This part carries the tail bearings of an 18,000 rpm spindle, two 7002 of 32 mm outside diameter that lie from -17 to +1 mm, measured rearward from the aluminium housing's end face; they must slide 0.15 mm as things warm by 60 K, under 171 N radially and 200 N from wave washers, 31.6 mm across and 2.8 mm high, in front of them. The housing offers an 89 mm JS6 register 5 mm deep and M5 threads at ±43 mm across and ±28.5 mm up. The shaft is 20 mm thick ahead of the washers, and behind the bearings a slinger turns, 31.4 mm in diameter from 1.5 mm, 36.4 mm from 5.5 mm and 46 mm from 8 mm. Keep within the windings' 54 mm bore ahead of -21 mm, between cover walls 96 mm apart, clear of 12 mm posts at ±18.75, ±52 mm, and largely off air ducts beyond ±37 mm up; dust is everywhere, and 3,000 are needed yearly.

The bearings must slide without rattling, so the bore is 32.01 mm. In aluminium it would open by a further 32 × 11e-6 × 60 = 0.02 mm when warm, so the seat is C45. Turned from bar it would need stock about 117 mm across, over three quarters of it chips; a forging starts near the shape. Bore, spigot and flange seat are ground in one holding to keep the bearings in line.

A 42 mm hub with 5 mm walls reaches into the windings' bore. It ends in a 3 mm lip, which supports the washers and leaves a 0.3 mm gap round the shaft.

The flange is 5 mm thick and 95 mm wide. Its top and bottom edges slope at 17°, so it clears the posts by 1.6 mm and covers at most a 2.6 mm strip of the corner ducts.

At the rear, the bore steps to 37 mm and follows the slinger with 0.3 mm gaps. A rim 2 mm high under the slinger's disc keeps dust on the flange from drifting in.

CAD program (CadQuery, mm):

```python
"""Rear seat."""

import cadquery as cq
from math import cos, radians, tan

BODY_L = 226
REAR_BORE = 89
CLEARANCE = {3: 3.4, 4: 4.5, 5: 5.5}
REAR_OD = 32
REAR_Y = 209
REAR_ABUT = 20
WAVE_T = 0.4
WAVE_H = 1.6
WAVES = 4
SEAL_GAP = 0.3
SLIP = 0.02
EDGE = 0.5
FLANGE_R = 3
FLANGE_HOLES = [(x, y) for x in (-43, 43) for y in (-28.5, 28.5)]
SEAT_W, SEAT_SLOPE, SEAT_T, SEAT_SPIGOT_L, SEAT_HUB_D, SEAT_LIP_T = 95, 17, 5, 4, 42, 3
SEAT_RIM_H = 2
SEAT_STEP_D = 37
SEAT_STEP_L = 2.5


def slope(angle):
    return tan(radians(angle))


def land(d, start, end, first=0, last=0):
    """One diameter of a turned profile, with a chamfer at either end (negative in a bore)."""
    return list(dict.fromkeys([(d - 2 * first, start), (d, start + abs(first)), (d, end - abs(last)), (d - 2 * last, end)]))


def turned(outside, inside):
    points = [(d / 2, z) for d, z in dict.fromkeys(outside + inside[::-1])]
    return cq.Workplane("XZ").polyline(points).close().revolve(360, (0, 0, 0), (0, 1, 0))


def flange(width, d, angle, thickness):
    """Two straight sides, and four slopes that run into a circle at top and bottom."""
    peak = d / 2 / cos(radians(angle))
    x, y = width / 2, peak - width / 2 * slope(angle)
    return (
        cq.Workplane("XY")
        .polyline([(x, -y), (x, y), (0, peak), (-x, y), (-x, -y), (0, -peak)])
        .close()
        .extrude(thickness)
        .edges("|Z and (>Y or <Y)")
        .fillet(d / 2)
        .edges("|Z and (>X or <X)")
        .fillet(FLANGE_R)
    )


SEAT_RIM_Z = SEAT_T + SEAT_RIM_H
SPRING_Z = REAR_Y - WAVE_H - (WAVES - 1) * WAVE_T - BODY_L
SEAT_OUTSIDE = land(SEAT_HUB_D, SPRING_Z - SEAT_LIP_T, -SEAT_SPIGOT_L, 1) + land(REAR_BORE - SLIP, -SEAT_SPIGOT_L, 0, EDGE)
SEAT_RIM = land(SEAT_HUB_D, SEAT_T, SEAT_RIM_Z)
SEAT_INSIDE = (
    land(REAR_ABUT + 2 * SEAL_GAP, SPRING_Z - SEAT_LIP_T, SPRING_Z)  # a gap seal toward the motor
    + land(REAR_OD + SLIP / 2, SPRING_Z, SEAT_RIM_Z - SEAT_STEP_L, 0, -EDGE)  # G5: the bearings slide
    + land(SEAT_STEP_D, SEAT_RIM_Z - SEAT_STEP_L, SEAT_RIM_Z)
)

holes = cq.Workplane("XY").pushPoints(FLANGE_HOLES).circle(CLEARANCE[5] / 2).extrude(SEAT_T)

seat = (
    flange(SEAT_W, SEAT_W, SEAT_SLOPE, SEAT_T)
    .cut(holes)
    .union(turned(SEAT_OUTSIDE, land(0, SPRING_Z - SEAT_LIP_T, 0)))
    .union(turned(SEAT_RIM, land(0, SEAT_T, SEAT_RIM_Z)))
    .cut(turned(SEAT_INSIDE, land(0, SPRING_Z - SEAT_LIP_T, SEAT_RIM_Z)))
)

result = seat
```
